This is the lower rear cover of a mobile robot's cabinet. Heights are above the steel deck, sideways positions from the middle, left positive. The cabinet is 650 mm wide with 78 mm corner radii; side panels begin 85 mm ahead of the rear face. The deck has M4 threads at 0 and ±195, 15 mm in. A cover sloping 24 degrees lands on top, its underside at 278 at the rear face, with M4 screws at ±150, 17 mm up the slope.

It carries, as sideways/height: isolator (22 mm) 150/190, key button (22) -100/235, charge socket (32) -150/190, air couplings (16) ±46/190, earth terminal (16) 100/235, a 120 mm outlet filter 0/108, radar windows 61 x 19 at ±110/120 and at both corners, 30 degrees off straight back, at 153, and a 3 mm light lead 0/23. A black band, 15 mm thick and 41 high, is glued round its foot. Expect overspray and knocks. Quantity: 20 a year.

One wrapped sheet gives the rear face and both corners without a seam. I use 2.28 mm aluminium 5052-H32, which bends and rolls without cracking. The switch holes, window openings and outlet slots are laser-cut in the flat.

Two flanges, 24 mm deep, are bent first: a level one that screws to the deck, and one at 24 degrees that meets the sloping cover. They run only along the middle 434 mm and stop 30 mm short of each corner, since a flanged edge could not be rolled. The corners are then rolled to the 78 mm radius.

The upper flange has two holes for M4 clinch nuts, as the sheet is too thin for a good thread. It would also hide the screws in the foot, so three 11 mm holes above them let a driver through.

The outlet has slots 6 mm wide at a pitch of 11, which leaves 5 mm bars before the filter. The corner windows' openings widen outward, to suit the curved sheet.

CAD program (CadQuery, mm):

```python
"""Rear surround. x points ahead and y to the left from the cabinet's middle; z rises from the floor, 280 below the top of the deck."""

from math import cos, radians, sin, sqrt, tan
import cadquery as cq

BODY_X = 502
BODY_Y = 325
CORNER_R = 78
CORNER_X, CORNER_Y = BODY_X - CORNER_R, BODY_Y - CORNER_R
SEAM_X, GAP = 417, 0.5  # upright seam between side panel and end cover; gap at every seam
COVER_T = 2.28
COVER_R = 2.5
DECK_Z = 280
LIGHT_Z = 303
BACK_X = -240
STEP_Z = 677
STEP_ANGLE = 24
EYE_Z, EYE_L, EYE_H = 433, 62, 20  # opening for the oval window in each corner
REAR_EYE_ANGLE = 150
REAR_RADAR = (110, 400)
COVER_FLANGE = 24
END_SCREWS = (-195, 0, 195)
DRIVER_HOLE = 11
STEP_SCREWS = (-150, 150)
FAN_PITCH = 105
OUTLET_Z = 388
SWITCH_AT, SOCKET_AT, RELEASE_AT, EARTH_AT = (150, 470), (-150, 470), (-100, 515), (100, 515)
AIR_Y = 46
AIR_Z = 470
AIR_HOLE = 16
CLEAR = {2: 2.4, 2.5: 2.9, 3: 3.4, 4: 4.5, 5: 5.5, 6: 6.6, 8: 9, 10: 11}
CLINCH_HOLE = {4: 5.4, 5: 6.4}

STEP_SIN, STEP_COS = sin(radians(STEP_ANGLE)), cos(radians(STEP_ANGLE))
STEP = cq.Plane((BACK_X, 0, STEP_Z), (-STEP_COS, 0, -STEP_SIN), (-STEP_SIN, 0, STEP_COS))  # x runs down the step
STEP_L = (BODY_X + BACK_X) / STEP_COS
SKIRT_X = 15 - BODY_X
AIR_PORTS = [(-AIR_Y, AIR_Z), (AIR_Y, AIR_Z)]  # supply in, gun out
EYE_BACK = CORNER_R - 14


def step_z(x, under=0):
    return STEP_Z + (x - BACK_X) * tan(radians(STEP_ANGLE)) - under / STEP_COS


def rear():
    """The outer face of the cover's flat middle, seen as (y, z); its normal points into the cabinet."""
    return cq.Workplane("YZ", origin=(-BODY_X, 0, 0))


FLANGE_Y, BEND_ZONE = CORNER_Y - 30, COVER_R + COVER_T


def cover_flange(cover, outer, inner):
    """A flange on the flat middle of an end cover, with a relief beside it."""
    (x, z), (inner_x, inner_z) = outer[1], inner[1]
    toward = 1 if z < EYE_Z else -1
    z0, z1 = sorted((z - toward * 8, z + toward * (BEND_ZONE + 2)))
    relief = cq.Workplane(origin=(x, 0, (z0 + z1) / 2)).box(12, 2 * FLANGE_Y + 6, z1 - z0)
    flange = (
        cq.Workplane("XZ", origin=(0, FLANGE_Y, 0))
        .polyline(outer + inner[::-1])
        .close()
        .extrude(2 * FLANGE_Y)
        .edges(cq.selectors.NearestToPointSelector((x, 0, z)))
        .fillet(COVER_R + COVER_T)
        .edges(cq.selectors.NearestToPointSelector((inner_x, 0, inner_z)))
        .fillet(COVER_R)
    )
    return cover.cut(relief).union(flange)


def eye_opening(side):
    angle = radians(side * REAR_EYE_ANGLE)
    way = cq.Vector(cos(angle), sin(angle), 0)
    middle = cq.Vector(-CORNER_X, side * CORNER_Y, EYE_Z)
    plane = cq.Plane(middle + way * EYE_BACK, (-sin(angle), cos(angle), 0), way)
    widening = EYE_L / sqrt((CORNER_R - COVER_T) ** 2 - EYE_L**2 / 4)
    # it widens outward, square to the sheet
    return (
        cq.Workplane(plane)
        .slot2D(widening * EYE_BACK, EYE_H)
        .workplane(offset=CORNER_R + 1 - EYE_BACK)
        .slot2D(widening * (CORNER_R + 1), EYE_H)
        .loft()
    )


# The rolled sheet: the outer faces of a rounded body, thickened inward
low, under = DECK_Z + GAP, COVER_T + GAP
keep = (
    cq.Workplane("XZ", origin=(0, BODY_Y + 1, 0))
    .polyline([
        (-SEAM_X, DECK_Z),
        (-SEAM_X, step_z(-SEAM_X, under)),
        (-BODY_X - 1, step_z(-BODY_X - 1, under)),
        (-BODY_X - 1, DECK_Z),
    ])
    .close()
    .extrude(2 * BODY_Y + 2)
)
body = (
    cq.Workplane(origin=(-BODY_X, 0, low))
    .box(BODY_X - SEAM_X - GAP, 2 * BODY_Y, STEP_Z - low, centered=(False, True, False))
    .edges("|Z and <X")
    .fillet(CORNER_R)
    .intersect(keep)
)
cover = cq.Workplane()
for face in body.faces("<X or <Y or >Y or %CYLINDER").vals():
    cover = cover.union(cq.Workplane(obj=cq.Solid.makeSolid(face.thicken(-COVER_T).Shells()[0])))

# Flanges at the foot and under the step
top, tip = step_z(-BODY_X, COVER_T), COVER_FLANGE - BODY_X
inside = COVER_T - BODY_X
cover = cover_flange(
    cover,
    [(-BODY_X, DECK_Z + 20), (-BODY_X, DECK_Z), (tip, DECK_Z)],
    [(inside, DECK_Z + 20), (inside, DECK_Z + COVER_T), (tip, DECK_Z + COVER_T)],
)
cover = cover_flange(
    cover,
    [(tip, step_z(tip, COVER_T)), (-BODY_X, top), (-BODY_X, top - 20)],
    [
        (tip + COVER_T * STEP_SIN, step_z(tip, COVER_T) - COVER_T * STEP_COS),
        (inside, step_z(inside, 2 * COVER_T)),
        (inside, top - 20),
    ],
)

# Screw holes in the flanges
cover = cover.cut(
    cq.Workplane(origin=(SKIRT_X, 0, DECK_Z))
    .pushPoints([(0, y) for y in END_SCREWS])
    .circle(CLEAR[4] / 2)
    .extrude(COVER_T)
)
cover = cover.cut(
    cq.Workplane(STEP)
    .workplane(offset=-COVER_T)
    .pushPoints([(STEP_L - 17, y) for y in STEP_SCREWS])
    .circle(CLINCH_HOLE[4] / 2)
    .extrude(-COVER_T)
)
cover = cover.cut(
    cq.Workplane(cq.Plane((SKIRT_X, 0, step_z(SKIRT_X, COVER_T)), STEP.xDir, STEP.zDir))
    .pushPoints([(0, y) for y in END_SCREWS])
    .circle(DRIVER_HOLE / 2)
    .extrude(-COVER_T)
)  # over the screws in its foot

# Round holes in the flat middle
outlet_screws = [(y, OUTLET_Z + z) for y in (-FAN_PITCH / 2, FAN_PITCH / 2) for z in (-FAN_PITCH / 2, FAN_PITCH / 2)]
for d, places in (
    (6, [(0, LIGHT_Z)]),
    (22.4, [SWITCH_AT, RELEASE_AT]),
    (32.4, [SOCKET_AT]),
    (AIR_HOLE + 0.4, [*AIR_PORTS, EARTH_AT]),
    (CLEAR[4], outlet_screws),
):
    cover = cover.cut(rear().pushPoints(places).circle(d / 2).extrude(COVER_T))

# The outlet's slots
for v in range(-44, 45, 11):
    cover = cover.cut(
        rear().center(0, OUTLET_Z + v).slot2D(2 * round(sqrt(56**2 - v**2)), 6).extrude(COVER_T)
    )

# Windows in the corners and for the radars
for side in (-1, 1):
    cover = cover.cut(eye_opening(side))
cover = cover.cut(
    rear()
    .pushPoints([(side * REAR_RADAR[0], REAR_RADAR[1]) for side in (-1, 1)])
    .slot2D(EYE_L, EYE_H)
    .extrude(COVER_T)
)

result = cover
```
